A spring balancer on a robot arm needs a rod between its piston and the fork that pulls the arm.

Measure from the piston end. The rod stands 6 mm deep in a 40 mm seat in the piston, and as deep in one in the fork; the floors of the two seats are 368 mm apart. An M20 screw comes through each part and enters the rod by about 35 mm. The rod slides in a graphite-plugged bronze bush, 40.1 mm bore and 50 long. Over the 194 mm stroke, the bush touches the rod anywhere from 113 to 358 mm.

The pull is 15.8 to 32 kN and never reverses. The rod must be held from turning while the piston's screw is tightened. It gets no regular oiling. Quantity: 360 a year.

The bush wants a hard, smooth surface and the ends want threads. Hardened shaft steel of 40 mm is sold ground to size, so the rod is cut to 368 mm and only its ends are worked. It is bought hard-chromed, because without oil bare steel would rust, and the rust would wear the bush.

Each end has an M20 thread 40 mm deep, which takes the 35 mm of screw with room to spare. A small lead-in, 0.5 mm deep over 2 mm, lets the rod enter the bush without scraping it.

Two flats, 36 mm apart, take a spanner. They run from 12 to 40 mm, outside the piston's 6 mm seat and well short of the 113 mm where the bush begins to run.

The weakest section is where flats and thread overlap. About 900 mm² is left there, and 32 kN gives 36 N/mm². The diameter therefore comes from the seats and the bush, not from strength.

The part in OpenSCAD (millimetres):

```openscad
/* Pull rod. */

$fn = 96;
eps = 0.01;

PITCH = 2.5;        // M20
CORE_DRILL = 17.5;
POINT = 0.5 / tan(59);  // length of a drill's point, in diameters

ROD_D = 40;
PULL_ROD_L = 368;
ROD_FLATS = [36, 12, 40];  // across, start, end
ROD_LEAD = [0.5, 2];       // radial, axial
END_SCREW_D = 20;
END_SCREW_DEPTH = 40;

PULL_ROD = [
    [0, 0],
    [ROD_D / 2 - ROD_LEAD[0], 0],
    [ROD_D / 2, ROD_LEAD[1]],
    [ROD_D / 2, PULL_ROD_L - ROD_LEAD[1]],
    [ROD_D / 2 - ROD_LEAD[0], PULL_ROD_L],
    [0, PULL_ROD_L]
];

// A tapped hole that opens at z = 0 and runs up along +z
module tapped_hole(d, depth, core, pitch) {
    bottom = depth + ceil(2.5 * pitch);
    rotate_extrude()
        polygon([
            [0, -eps],
            [d / 2, -eps],
            [d / 2, depth],
            [core / 2, depth],
            [core / 2, bottom],
            [0, bottom + core * POINT]
        ]);
}

module end_screw() {
    tapped_hole(END_SCREW_D, END_SCREW_DEPTH, CORE_DRILL, PITCH);
}

module flats(across, start, end) {
    for (way = [-1, 1])
        translate([way * (across + ROD_D) / 2, 0, (start + end) / 2])
            cube([ROD_D, ROD_D, end - start], center = true);
}

difference() {
    rotate_extrude() polygon(PULL_ROD);

    // end screws
    end_screw();
    translate([0, 0, PULL_ROD_L]) mirror([0, 0, 1]) end_screw();

    flats(ROD_FLATS[0], ROD_FLATS[1], ROD_FLATS[2]);
}
```
